- Job: brace one bay of an unmanned helicopter's side frame, so that the front landing leg's push reaches the upper frame tube.
- Datum: centre of the bay's front upright, at the top face of the lower tube; distances run aft.
- Lower and upper tubes are level, of steel, 25.4 mm wide, with 539.6 mm between their facing sides.
- A bolt head of 13 mm stands on the lower tube at 112 mm.
- The bay's rear upright, 25.4 mm square, is centred at 417 mm.
- Both ends need room for a welding torch.
- Load: 5.7 kN upward at the leg, which is centred at 70 mm, in a 3.5 g landing; it pushes the brace endwise.
- Outdoor use, under a closed skin.
- 60 a year, two per aircraft.

The leg pushes the lower tube up between the front upright and the brace's foot, so this is a strut in compression and buckling sizes it. I set the foot at 138 mm and the head at 385, which leaves about 9 mm to the bolt head and to the rear upright for the weld. The run is then 247 mm and the length 593 mm. If the brace takes the whole push, its force is 5.7 / cos 24.6° = 6.3 kN.

A 19.05 mm square tube with a 0.9 mm wall has a section of 63.9 mm² and a radius of gyration of 7.37 mm, so its slenderness is 593 / 7.37 = 80.5. Euler's formula holds for S355 only above 107, so I use Johnson's: the tube buckles at 63.9 x 355 x (1 - 355 x 80.5² / (4 π² x 206,000)) = 16.3 kN, 2.6 times the force. A 12.7 mm tube of the same wall, with a slenderness of 124, would go at 5.4 kN by Euler, below that force.

It is S355, like the tubes that it is welded to. It is sawn from stock with both ends mitred at 24.6 degrees, so that they lie flat on the level tubes. It has no holes. Powder coat follows after welding.

The part in OpenSCAD (millimetres):

```openscad
// Front diagonal. It lies along x about its own middle, with its foot at -x; in the frame it stands on that foot and leans 24.6 degrees aft.

$fn = 96;

GEAR_X = [-695, 565];
TUBE = 25.4;
LIGHT = 19.05;
LIGHT_WALL = 0.9;
LOW_Z = 555;
HIGH_Z = 1120;
STATIONS = [-765, -348, 348, 1040];
FLOOR_Z = LOW_Z + TUBE / 2;
EAVES_Z = HIGH_Z - TUBE / 2;
STRUT_CLEAR = 32;
GEAR_CLEAR = 68;

// run and rise give the mitres
run = STATIONS[1] - STRUT_CLEAR - GEAR_X[0] - GEAR_CLEAR;
rise = EAVES_Z - FLOOR_Z;
length = norm([run, rise]);

x = length / 2;
shift = run / rise * LIGHT;

module rounded_square(size, r) {
    offset(r = r) square(size - 2 * r, center = true);
}

module tube(size, wall, long) {
    rotate([90, 0, 90])
        linear_extrude(long, center = true)
            difference() {
                rounded_square(size, 1.5 * wall);
                rounded_square(size - 2 * wall, 0.5 * wall);
            }
}

intersection() {
    tube(LIGHT, LIGHT_WALL, 2 * (x + shift));
    linear_extrude(2 * LIGHT, center = true)
        polygon([
            [shift - x, -LIGHT],
            [x + shift, -LIGHT],
            [x - shift, LIGHT],
            [-x - shift, LIGHT]
        ]);
}
```
